Design the face plate on the rear wall of a robot's charging bay. It guides two charging contacts, hides an infrared beacon that must shine through it, and leaves the dust port free. Datum: bay centre line, room floor, front face of the wall.

Wall, 2.5 to 2.8 mm thick round its windows: one window x ±53, z 73 to 97.5, its corners rounded to 2 mm; another x ±49, z 20.5 to 44.5, for a rubber port lip that fills it to within 1 mm.

Contacts: faces 6 x 12 mm at x ±45, z 85.5, standing 14.5 mm out and sliding back 4 mm. Their flanges, 22 mm high overall, stop against the plate's back at the wall's plane.

Behind: a carrier's front face lies 8 mm back, with 2.9 mm screws at x ±32, z 85.5. Only these screws hold plate and carrier to the wall: the carrier's two feet, at x ±56, bear on the wall's back. The infrared parts sit within 17 mm of the centre line at z 85.5.

In front: the robot's round back begins at z 25, where it comes to 3.7 mm from the wall on the centre line; it leans away to 4.6 mm at z 44.5, and to 10 mm beside the contacts. Below the plate, the rim of a ramp runs along the wall and reaches z 15.5. The contacts carry 20 V, 2.25 A. Quantity: 50,000 a year.

Infrared must pass and the plate holds live contacts, so the material is a flame-retardant polycarbonate that passes infrared. It is injection moulded as one plain 2.5 mm plate, with no window to fit for the beacon.

The plate covers x ±57 and z 16 to 99, so it laps both windows in the wall. At 2.5 mm it stays about 2 mm clear of the robot at its nearest point, just above the port's opening.

Round each contact a frame of 16.5 x 20 mm stands 5 mm further out and guides the contact nearer its tip. The frame is hollow behind with a 2 mm front, and its window leaves 0.3 mm a side. The hollow is 16 mm high, so the contact's 22 mm flanges catch on the plate's back.

Two bosses reach 8 mm back through the upper window to the carrier. Their screws enter from behind, and the front shows none. The port's opening matches the wall's.

The screws' grip alone doesn't surely keep the plate in its place: without a stop it can slip about 3 mm sideways before the carrier's contact guides meet the upper window's edge, and the port lip has less than 1 mm of room. So the plate's back has four stubs, 2.5 mm square and 2 mm high, one in each corner of the upper window and 0.3 mm clear of its edges; the plate can slip no further than that. Each stub's outer corner is rounded to 2 mm, or it fouls the window's rounded corner and the plate can't seat.

CAD program (CadQuery, mm):

```python
"""Contact panel. Passes infrared: beacon and receiver look through it.
x runs from the bay's centre line, z up from the room's floor, y toward the back; the wall's front face lies at y = 230.5."""

import cadquery as cq

THIN = 2
DRAFT = 1
LOW_DRAFT = 0.5
ROOT_R = 0.5
PLAY, LEAD_IN = 0.3, 0.4  # between mouldings; chamfer at the mouth of a seat
PILOT_D = 2.4
PILOT_DEPTH = 8.5
BOSS_D = 6.5
BAY_BACK = 230.5
PANEL, PANEL_FRONT = (-57, 57, 16, 99), 228  # x and z
CONTACT_X = 45
CONTACT_Z = 85.5
CONTACT_FACE = (6, 12)
FRAME, FRAME_FRONT = (16.5, 20), 223
CONTACT_WINDOW, WINDOW_R = (-53, 53, 73, 97.5), 2  # the wall's upper window: x and z; the radius of its corners
STUB_W, STUB_H = 2.5, 2
CARRIER_Y = (238.5, 240.5)
CARRIER_SCREW_X = 32
PORT = (-42, 42, 27.5, 37.5)
LIP_ROOM = 7


def centre(plan):
    return (plan[0] + plan[1]) / 2, (plan[2] + plan[3]) / 2


def size(plan, by=0):
    """Width and height of a plan made wider on every side."""
    return plan[1] - plan[0] + 2 * by, plan[3] - plan[2] + 2 * by


def rects(points, width, height, radius):
    """Rectangles with rounded corners."""
    return cq.Sketch().push(points).rect(width, height).reset().vertices().fillet(radius)


def upright(y):
    """A workplane in x and z that faces the front."""
    return cq.Workplane("XZ", origin=(0, y, 0))


contact_places = [(-CONTACT_X, CONTACT_Z), (CONTACT_X, CONTACT_Z)]
screw_places = [(-CARRIER_SCREW_X, CONTACT_Z), (CARRIER_SCREW_X, CONTACT_Z)]

panel = (
    upright(BAY_BACK)
    .placeSketch(rects([centre(PANEL)], *size(PANEL), 1.5))
    .extrude(BAY_BACK - PANEL_FRONT, taper=DRAFT)
)

frames = (
    upright(PANEL_FRONT)
    .placeSketch(rects(contact_places, *FRAME, 1.5))
    .extrude(PANEL_FRONT - FRAME_FRONT, taper=2)
)
pockets = (
    upright(BAY_BACK)
    .placeSketch(rects(contact_places, FRAME[0] - 2 * THIN, FRAME[1] - 2 * THIN, 0.8))
    .extrude(BAY_BACK - FRAME_FRONT - THIN, taper=DRAFT)
    .faces("<Y")
    .edges()
    .fillet(ROOT_R)
)
openings = (
    upright(PANEL_FRONT)
    .pushPoints(contact_places)
    .rect(CONTACT_FACE[0] + 2 * PLAY, CONTACT_FACE[1] + 2 * PLAY)
    .extrude(PANEL_FRONT - FRAME_FRONT)
)
port = (
    upright(BAY_BACK)
    .placeSketch(rects([centre(PORT)], *size(PORT, LIP_ROOM), 2 + LIP_ROOM))
    .extrude(BAY_BACK - PANEL_FRONT)
)
panel = panel.union(frames).cut(pockets).cut(openings).cut(port)

bosses = (
    upright(BAY_BACK)
    .pushPoints(screw_places)
    .circle(BOSS_D / 2)
    .extrude(BAY_BACK - CARRIER_Y[0], taper=LOW_DRAFT)
)
# cored holes for the thread-forming screws, with a lead-in
pilots = (
    upright(CARRIER_Y[0])
    .pushPoints(screw_places)
    .circle(PILOT_D / 2)
    .extrude(PILOT_DEPTH, taper=LOW_DRAFT)
)
lead_ins = (
    upright(CARRIER_Y[0])
    .pushPoints(screw_places)
    .circle(PILOT_D / 2 + LEAD_IN)
    .extrude(1.5 * LEAD_IN, taper=45)
)
panel = panel.union(bosses).cut(pilots).cut(lead_ins)

# a stub in each corner of the wall's upper window keeps the plate in its place
window = size(CONTACT_WINDOW)
fit = size(CONTACT_WINDOW, -PLAY)
between = size(CONTACT_WINDOW, -PLAY - STUB_W)
corners = (
    cq.Sketch()
    .rect(*fit)
    .vertices()
    .fillet(WINDOW_R)
    .reset()
    .rect(between[0], window[1], mode="s")
    .rect(window[0], between[1], mode="s")
)
stubs = (
    cq.Workplane("XZ", origin=(0, BAY_BACK, centre(CONTACT_WINDOW)[1]))
    .placeSketch(corners)
    .extrude(-STUB_H, taper=DRAFT)
)

result = panel.union(stubs)
```
